A gear motor drives a crawler's axle through two mitre gears at right angles. The motor's gear needs its own bearing close behind the teeth, and your part holds that bearing against the motor bracket. All distances run along the motor shaft from the point where the two gear axes cross.

The bearing is 15 × 24 × 5 and lies from 15 to 20 mm. The bracket's face is at 18.5 mm, with a 28 mm recess whose floor, at 20 mm, backs the outer ring. It has M3 threads 17 mm above and below the shaft. The other gear sweeps out to 13.1 mm. This gear's back is about 20.4 mm across at 14 mm. One wall of the housing stands only 16.5 mm to the side of the shaft.

At peak the teeth push an estimated 630 N across the shaft. The space is dry. 400 a year.

The bearing has to be centred and clamped with no play, because it sets how the teeth meet. A turned 6061-T6 ring does both.

Its 24 mm bore takes the outer ring, and a 1 mm lip at 15 mm presses that ring onto the bracket's floor. The spigot, 27.96 mm across, centres the carrier in the recess. It stops 0.2 mm short of the floor. The step from flange to lip is 3.2 mm. A full 5 mm bearing stands 3.5 mm out of the recess, but bearings may be up to 0.12 mm narrower, and with a step of 3.5 mm the flange would seat first and leave that much play. At 3.2 mm a gap stays under the flange, 0.3 mm with a full bearing and 0.18 mm with the narrowest, and the screws clamp every bearing. The step and the bore's depth of 4.8 mm are held within 0.05 mm. Then the recess may be 0.1 mm too deep, and the spigot stays off its floor even with the narrowest bearing.

The front face at 14 mm leaves 0.9 mm to the other gear. The lip's 21.6 mm hole clears the back of this gear, yet still catches the outer ring.

A full 40 mm flange would run into the near wall. Two milled flats bring it to 30 mm, which leaves 1.5 mm, and the screws sit above and below, where there is room.

The model, in CadQuery:

```python
"""Bearing carrier. z runs along the motor shaft from the point where the gear axes cross, and x points up."""

import cadquery as cq

CLEAR = {2: 2.4, 2.5: 2.9, 3: 3.4, 4: 4.5}
LEAD = 0.5  # lead-in chamfers
PLAY = 0.04  # comes off a spigot
MITRE_BACK = 20
MITRE_BEARING = (15, 24, 5)  # 6802: tight on the gear's hub, clamped in an H7 bore
MITRE_BEARING_AT = MITRE_BACK - MITRE_BEARING[2]
CARRIER_D, CARRIER_W, CARRIER_SPIGOT, CARRIER_LIP, CARRIER_PCD, CARRIER_AT = 40, 30, 28, 21.6, 34, 14
BRACKET_FACE = 18.5
CARRIER_SEAT = BRACKET_FACE - 0.3  # a gap stays under the flange, so that the screws clamp every bearing


def carrier_section():
    bore, spigot, end = MITRE_BEARING[1] / 2, (CARRIER_SPIGOT - PLAY) / 2, MITRE_BACK - 0.2
    return [
        (CARRIER_LIP / 2, CARRIER_AT),
        (CARRIER_D / 2 - LEAD, CARRIER_AT),
        (CARRIER_D / 2, CARRIER_AT + LEAD),
        (CARRIER_D / 2, CARRIER_SEAT),
        (spigot, CARRIER_SEAT),
        (spigot, end - 0.3),
        (spigot - 0.3, end),
        (bore + 0.3, end),
        (bore, end - 0.3),
        (bore, MITRE_BEARING_AT),
        (CARRIER_LIP / 2, MITRE_BEARING_AT),
    ]


carrier_flats = (
    cq.Workplane("XY", origin=(0, 0, CARRIER_AT))
    .rect(CARRIER_D + 2, CARRIER_W)
    .extrude(MITRE_BACK - CARRIER_AT)
)

carrier = (
    cq.Workplane("XZ")
    .polyline(carrier_section())
    .close()
    .revolve(360, (0, 0, 0), (0, 1, 0))
    .intersect(carrier_flats)
)

carrier_holes = (
    cq.Workplane("XY", origin=(0, 0, CARRIER_AT))
    .polarArray(CARRIER_PCD / 2, 0, 360, 2)
    .circle(CLEAR[3] / 2)
    .extrude(CARRIER_SEAT - CARRIER_AT)
)

result = carrier.cut(carrier_holes)
```
